This is the painted skin low on a van's left side, from above the front wheel to behind the rear one. Heights are from the wheel centres, which are 1,730 mm apart. The door-height panel above starts at 393 mm, and a removable skirt between the wheels ends at 205 mm; seams are 3 mm. The tyres have a radius of 255 mm. The front ones rise 41 mm and steer; the rear ones rise 50 mm together, and one rises up to 70 mm while the other drops. The front bumper meets the panel along a slant, from 142 mm ahead of the front wheel's centre at the top to 72 mm at the wheel opening. The rear bumper starts about 295 mm behind the rear wheel's centre. It also runs under the panel's tail, along a slant from about 200 mm high at the back to 165 mm at the wheel opening. An aluminium sill, 345 to 385 mm high and 8 mm inside the outer surface, supports it over 1.85 m from its rear end. Two upright aluminium hangers under the sill, 395 mm inside the wheel centres and just as far behind the surface, are bonded to it too. Sun and frost change its temperature by 40 K. Sixty are made a year, so a steel mould won't pay.

It is over 2 m long and made sixty times a year, so I vacuum-form it from ABS over a simple mould and rout the edges. ABS forms easily and takes paint.

The wall is 3 mm. With the support 8 mm inside the outer surface, that leaves 5 mm for an elastic adhesive bead. The panel needs this thickness: against aluminium, 40 K moves the ends of the 1.85 m bond by 67e-6 x 40 x 925 = 2.5 mm, half the bead. The front end runs on 307 mm past the bond, so it moves 67e-6 x 40 x 1,232 = 3.3 mm, and in the sun it would close a 3 mm seam to the front bumper. The bumper is ABS too and is held at the van's nose, about 340 mm ahead of the seam, so its edge comes 67e-6 x 40 x 340 = 0.9 mm the other way. I therefore rout the panel's slanted front edge 2 mm further back: this one seam is 5 mm wide along the van, and 5 - 3.3 - 0.9 = 0.8 mm of it stays open in the sun.

The wheel openings have a radius of 283 mm, 28 mm more than the tyre. A rising tyre passes behind the flare. At full lock the raised front tyre stays only about 3 mm from the edge, so that edge mustn't be routed any lower than drawn. Round each one the skin swells out in a rounded flare, by 14 mm at the edge. The flares stiffen the strips over the wheels, which are only about 107 mm high. Their sides slope, so the sheet comes off the mould. The lower edge stops 3 mm above the skirt.

The part in CadQuery (millimetres):

```python
"""Left sill panel, drawn as the right one and mirrored. x points to the van's right, y forward and z up.
The origin is on the ground in the middle of the van, midway between the axles: the wheel centres are at z = 255."""

import cadquery as cq

WHEELBASE = 1730
TYRE_R = 255
AXLE = WHEELBASE / 2
SKIN = 3
SEAM = 3
SUN_ROOM = 2  # the front seam is so much wider: in the sun panel and bumper close it by 4.2
HALF = 535
WAIST = 647
SILL = 460
HEM = 184
DOOR_REAR = -1159
ARCH_R, FLARE_R, FLARE = 283, 312, 12


def flare(y, wall):
    """The raised lip round a wheel arch."""
    top, edge = HALF + FLARE - wall, FLARE_R - 0.3 * wall
    shoulder = (top - 25 + 0.3 * wall, edge + 40 - wall / 2)
    lip = (top, edge)
    # (height, radius) about the wheel's axis
    profile = (
        cq.Sketch()
        .polygon([(top - 110, 0), (top - 110, edge + 96 - wall / 2), shoulder, lip, (top + 25, 0), (top - 110, 0)])
        .vertices(cq.selectors.NearestToPointSelector((*shoulder, 0)))
        .fillet(40 - wall)
        .reset()
        .vertices(cq.selectors.NearestToPointSelector((*lip, 0)))
        .fillet(20 - wall)
        .reset()
    )
    return (
        cq.Workplane("XY", origin=(0, y, TYRE_R))
        .placeSketch(profile)
        .revolve(360, (0, 0, 0), (1, 0, 0))
    )


def arch(y):
    return (
        cq.Workplane("XY", origin=(HALF, y, 0))
        .box(100, 2 * ARCH_R, TYRE_R + ARCH_R, centered=(True, True, False))
        .edges("|X and >Z")
        .fillet(ARCH_R - 5)
    )


def flank(wall=0):
    """The right side between the sill and the waist, with its two flares."""
    body = cq.Workplane("XY", origin=(490, -1300, 250)).box(
        HALF - wall - 490, 2600, WAIST - 2 - 250, centered=False
    )
    for y in (AXLE, -AXLE):
        body = body.union(flare(y, wall))
    return body


# The seams between the sill panel and the two bumpers
sill = (
    cq.Workplane("YZ", origin=(515, 0, 0))
    .polyline([
        (DOOR_REAR + SEAM / 2, 700),
        (DOOR_REAR + SEAM / 2, 455),
        (-1040, 385),
        (850 - SUN_ROOM, 385),
        (1040 - SUN_ROOM, 700),
    ])
    .close()
    .extrude(60)
    .edges("|X").edges("<Y").edges("<Z")
    .fillet(30)
)

skirt = (
    cq.Workplane("YZ", origin=(500, 0, 0))
    .polyline([
        (700, HEM),
        (700, 330 + SEAM),
        (565, SILL + SEAM),
        (-565, SILL + SEAM),
        (-700, 330 + SEAM),
        (-700, HEM),
    ])
    .close()
    .extrude(80)
    .edges("|X").edges(">Z")
    .fillet(25 + SEAM)
)

panel = flank().cut(flank(SKIN)).intersect(sill).cut(skirt)
for y in (AXLE, -AXLE):
    panel = panel.cut(arch(y))

result = panel.mirror("YZ")
```
